- Holds down the front of an 18 kg battery in a mobile robot. The battery slides in and out from the rear while this part stays in place.
- Datum: floor plate's top, on the centreline; y rearward from the wheel axle.
- Battery: x ±142, z 69 to 185, front end at y 42.
- It stands on a sheet table whose legs reach x ±143. The table's feet, 2 mm thick, lie on the floor plate under this part's fixings.
- Fixings: M5 threads in the floor plate at (±165, 86) and (±165, 126), reached from above.
- Two self-adhesive foam strips, 6 mm thick, go between this part and the battery's top and should be squeezed to 4.
- Side walls at x ±205, deck at z 214.
- Loads: bumps that throw the battery up with 180 N. 200 a year.

The battery has to slide through, so the part is a fixed hoop: a hat section of 2 mm DC01, laser cut, bent and zinc plated.

Inside it is 287 mm wide, which leaves 1.5 mm on each side of the battery and 0.5 mm past the table's legs. The top's underside is at z = 189, 4 mm above the battery, so the foam is squeezed by a third. That stops rattling but still lets the battery slide.

The hoop is 80 mm wide and covers y = 66 to 146, near the battery's front. Its feet reach out to x = ±175 and lie on the table's feet, so the same four screws clamp both parts through 5.5 mm holes. The feet point outward, clear of the battery, where a long driver reaches them from above.

The part in OpenSCAD (millimetres):

```openscad
// Battery strap. A hoop that stays in place: the battery's front slides into it.
// z = 0 is the ground, 35 below the floor plate's top.

$fn = 96;
eps = 0.01;

FLOOR = 35;
FRAME_T = 4;
SHELF_Z = 100;
SHELF_TOP = SHELF_Z + FRAME_T;
BATTERY = [284, 256, 116];
STRAP_T = 2;
STRAP_W = 80;
STRAP_Y = 106;
STRAP_FOOT = 175;
SPONGE_GAP = 4;
CLEAR_M5 = 5.5;
SIDES = [-1, 1];  // left, right; front, rear

function arc(centre, r, from, to, steps = $fn / 4) =
    [for (i = [0:steps])
        let (a = from + (to - from) * i / steps)
        centre + r * [cos(a), sin(a)]];

module holes(foot, d) {
    for (i = SIDES, j = SIDES)
        translate([i * (STRAP_FOOT - 10), STRAP_Y + j * 20, foot - eps])
            cylinder(d = d, h = STRAP_T + 2 * eps);
}

// The right half of the hat's section, of bent sheet t thick; the inside radii are t.
module half_section(x, foot, top, t) {
    upper = [x - 2 * t, top - 2 * t];
    lower = [x + t, foot + 2 * t];
    polygon(concat(
        [[0, top]],
        arc(upper, 2 * t, 90, 0),
        arc(lower, t, 180, 270),
        [[STRAP_FOOT, foot + t], [STRAP_FOOT, foot]],
        arc(lower, 2 * t, 270, 180),
        arc(upper, t, 0, 90),
        [[0, top - t]]
    ));
}

// A hat section of sheet from y = start to end: x and top are outside, foot is its underside.
module hat(x, foot, top, start, end) {
    difference() {
        translate([0, end, 0])
            rotate([90, 0, 0])
                linear_extrude(end - start) {
                    half_section(x, foot, top, STRAP_T);
                    mirror([1, 0]) half_section(x, foot, top, STRAP_T);
                }
        holes(foot, CLEAR_M5);
    }
}

hat(
    x = BATTERY[0] / 2 + 1.5 + STRAP_T,
    foot = FLOOR + STRAP_T,
    top = SHELF_TOP + BATTERY[2] + SPONGE_GAP + STRAP_T,
    start = STRAP_Y - STRAP_W / 2,
    end = STRAP_Y + STRAP_W / 2
);
```
